Each end of a slab loader's gripper has a vacuum manifold, a bar 200 mm long, 50 mm high and 35 mm deep, which needs a firm seat on the side of an 80 by 80 by 4 mm frame tube; that makes 60 seats a year, in wet dust. From the middle of the bar's back, which is also the middle of the tube's side, two 6.6 mm holes pass through the bar at 75 mm to either side and 15 mm up. The tube is 360 mm long between its neighbours, its side is flat over 64 mm of height, and manifold, fittings and hoses load the seat with less than 50 N.

The tube's 4 mm wall is too thin for a sound M6 thread, and screws through it would open the tube to wet dust. A welded pad solves both.

It is S235 plate, 12 mm thick. An M6 × 45 screw passes 35 mm of manifold and finds 10 mm of thread, and its tip stops 2 mm short of the tube.

At 200 × 50 mm the pad backs the whole manifold. It lies inside the 64 mm flat, which leaves 7 mm above and below for the weld.

The load is trivial for two M6 screws, so nothing else sets the size. Laser cutting gives the outline. The two holes are drilled and tapped rather than burnt, and the pad is painted with the frame.

The part in FreeCAD (millimetres):

```python
"""Manifold pad."""

import FreeCAD as App
import Part
from FreeCAD import Vector

MANIFOLD_PAD_T = 12
MANIFOLD = (200, 35, 50)
MANIFOLD_HOLES = (75, 40)
SIDES = (-1, 1)
length = MANIFOLD[0]
width = MANIFOLD[2]
thickness = MANIFOLD_PAD_T
holes = {6: [(s * MANIFOLD_HOLES[0], MANIFOLD_HOLES[1] - MANIFOLD[2] / 2) for s in SIDES]}

part = Part.makeBox(length, width, thickness, Vector(-length / 2, -width / 2, 0))
for d, points in holes.items():
    for x, y in points:
        part = part.cut(Part.makeCylinder(d / 2, thickness + 2, Vector(x, y, -1)))

result = part
Part.show(result)
```
